The last gear of a small robot's wheel drive turns the wheel's shaft at about 135 rpm with 0.3 N m, and with 1.0 N m for moments at a door sill. Its partner is a brass pinion of module 0.8 with 12 teeth, 20° pressure angle and a profile shift of +0.3, 22.4 mm away, whose teeth run from 0.2 to 7 mm above the gear case's floor; the steel shaft offers a knurled collar of 8.04 mm diameter, from the floor up to a 10 mm shoulder at 6.5 mm. The case is closed, holds a little grease and leaves a round room of 38 mm; twenty gears a year.

The axle distance settles the teeth: 22.4 = 0.8 x (12 + z) / 2 gives 44, and a shift of -0.3 balances the pinion's. The tip diameter is then 36.3 mm, which leaves about 0.85 mm all round in the case.

Acetal runs quietly against brass on little grease, and at twenty a year it is turned from bar and hobbed.

The width is 6 mm. Set against the shaft's shoulder, the gear stays 0.5 mm off the case floor and lies wholly within the pinion's length. At 1.0 N m the tooth load is 1000 / 17.6 = 57 N; over 6 mm at module 0.8, with a form factor of about 0.36, that is 33 MPa for moments and 10 MPa in steady running.

The 7.9 mm bore is pressed on the knurl, which is 0.14 mm larger, so its ridges bite up to 0.07 mm deep. There the peak torque is 250 N at a radius of 4 mm; on some 40 ridges, 6 mm long, that is 250 / (40 x 6 x 0.07) = 15 MPa, against acetal's yield of about 65 MPa. 30 °C of warming takes about 0.01 mm of the bite away, which raises it to 18 MPa. In a bore of 8 mm the ridges would bite at most 0.02 mm deep: that is 52 MPa, and twice as much when warm, so the gear could slip on its shaft at a door sill. With the smaller bore, neither key nor screw is needed.

The part in build123d (millimetres):

```python
"""Output gear. z = 0 is its face toward the case floor, 0.5 mm above that floor."""

import math
from collections import namedtuple
from functools import cache
from build123d import *

SIDES = (1, -1)
CUT = Mode.SUBTRACT
PLAY = 0.2  # room at each printed face
PRESS = 0.04  # interference of a pin or knurl
LEAD_IN = 0.3
Gear = namedtuple("Gear", "module teeth shift")
MOTOR_PINION, FIRST_WHEEL = Gear(0.5, 13, 0.4), Gear(0.5, 52, -0.4)
FIRST_PINION, SECOND_WHEEL = Gear(0.6, 13, 0.3), Gear(0.6, 52, -0.3)
SECOND_PINION, OUTPUT_GEAR = Gear(0.8, 12, 0.3), Gear(0.8, 44, -0.3)
PRESSURE_ANGLE, BACKLASH = 20, 0.06
CASE_FLOOR = 130
LID_X = 141.5
INNER_PLANE, OUTER_PLANE = 136.5, 137  # the two layers of gears end and begin here
FIRST_WHEEL_WIDE, SECOND_WHEEL_WIDE, OUTPUT_WIDE, MOTOR_PINION_WIDE = 3.5, 4, 6, 6.7
GEAR_PIN_D = 3
SPIGOT_D = 6
COLLAR_D = 8
MOTOR_SHAFT = 2.3


def sin(angle):
    return math.sin(math.radians(angle))


def cos(angle):
    return math.cos(math.radians(angle))


def onward(point, length, angle):
    return point[0] + length * cos(angle), point[1] + length * sin(angle)


def tip_d(gear):
    return gear.module * (gear.teeth + 2 + 2 * gear.shift)


CLUSTER_X = (CASE_FLOOR + PLAY, LID_X - PLAY)


def rod(d, span, at=((0, 0),), along="z", mode=Mode.ADD):
    """Round bosses or holes along an axis, at points given on the other two."""
    index = "xyz".index(along)
    with Locations(*[(*point[:index], sum(span) / 2, *point[index:]) for point in at]):
        Cylinder(d / 2, abs(span[1] - span[0]), rotation=((0, 90, 0), (90, 0, 0), (0, 0, 0))[index], mode=mode)


def outline(points, plane=Plane.XZ, radius=0):
    with BuildSketch(plane) as sketch:
        with BuildLine():
            Polyline(*points, close=True)
        make_face()
        if radius:
            fillet(sketch.vertices(), radius)
    return sketch.sketch


def turned(profile):
    """A lathe piece from its outline as (diameter, z)."""
    revolve(outline([(d / 2, z) for d, z in profile]), Axis.Z)


def teeth(gear, z):
    """An involute wheel with one tooth on +x."""
    involute = lambda angle: math.degrees(math.tan(angle) - angle)
    alpha, pitch_r = math.radians(PRESSURE_ANGLE), gear.module * gear.teeth / 2
    base_r, tip_r = pitch_r * math.cos(alpha), tip_d(gear) / 2
    root_r = tip_r - 2.25 * gear.module
    thickness = gear.module * (math.pi / 2 + 2 * gear.shift * math.tan(alpha)) - BACKLASH
    half = lambda r: math.degrees(thickness / 2 / pitch_r) + involute(alpha) - involute(math.acos(min(base_r / r, 1)))
    start = max(base_r, root_r - 0.1)
    flank = lambda side: [onward((0, 0), r, side * half(r)) for r in (start, (start + tip_r) / 2, tip_r)]
    with BuildSketch(Plane.XY.offset(z)) as sketch:
        with BuildSketch(mode=Mode.PRIVATE) as tooth:
            with BuildLine():
                ThreePointArc(*flank(-1))
                ThreePointArc(flank(-1)[2], (tip_r, 0), flank(1)[2])
                ThreePointArc(*flank(1))
                Polyline(flank(1)[0], *(onward((0, 0), root_r - 0.3, side * half(start)) for side in SIDES), flank(-1)[0])
            make_face()
        Circle(root_r)
        with PolarLocations(0, gear.teeth):
            add(tooth.sketch)
    return sketch.sketch


def pin_tip(d, z):
    return [(d, z - LEAD_IN), (d - 2 * LEAD_IN, z)]


def solid_pin(profile):
    turned([(0, profile[0][1]), *profile, (0, profile[-1][1])])


Blank = namedtuple("Blank", "gear wide bore spigot")
BLANKS = {
    "motor_pinion": Blank(MOTOR_PINION, MOTOR_PINION_WIDE, MOTOR_SHAFT + 0.02, 0),
    "first_wheel": Blank(FIRST_WHEEL, FIRST_WHEEL_WIDE, SPIGOT_D, 0),
    "first_pinion": Blank(FIRST_PINION, CLUSTER_X[1] - INNER_PLANE, GEAR_PIN_D + 0.04, INNER_PLANE - CLUSTER_X[0]),
    "second_wheel": Blank(SECOND_WHEEL, SECOND_WHEEL_WIDE, SPIGOT_D, 0),
    "second_pinion": Blank(SECOND_PINION, OUTER_PLANE - CLUSTER_X[0], GEAR_PIN_D + 0.04, CLUSTER_X[1] - OUTER_PLANE),
    "output_gear": Blank(OUTPUT_GEAR, OUTPUT_WIDE, COLLAR_D - 0.1, 0),  # tight, so that the collar's knurl bites 0.07 deep
}


@cache
def gear_piece(blank):
    with BuildPart() as gear:
        extrude(teeth(blank.gear, 0), blank.wide, dir=(0, 0, 1))
        if blank.spigot:
            solid_pin([(SPIGOT_D + PRESS, blank.wide), *pin_tip(SPIGOT_D + PRESS, blank.wide + blank.spigot)])  # knurled
        rod(blank.bore, (0, blank.wide + blank.spigot), mode=CUT)
    return gear.part


result = gear_piece(BLANKS['output_gear'])
```
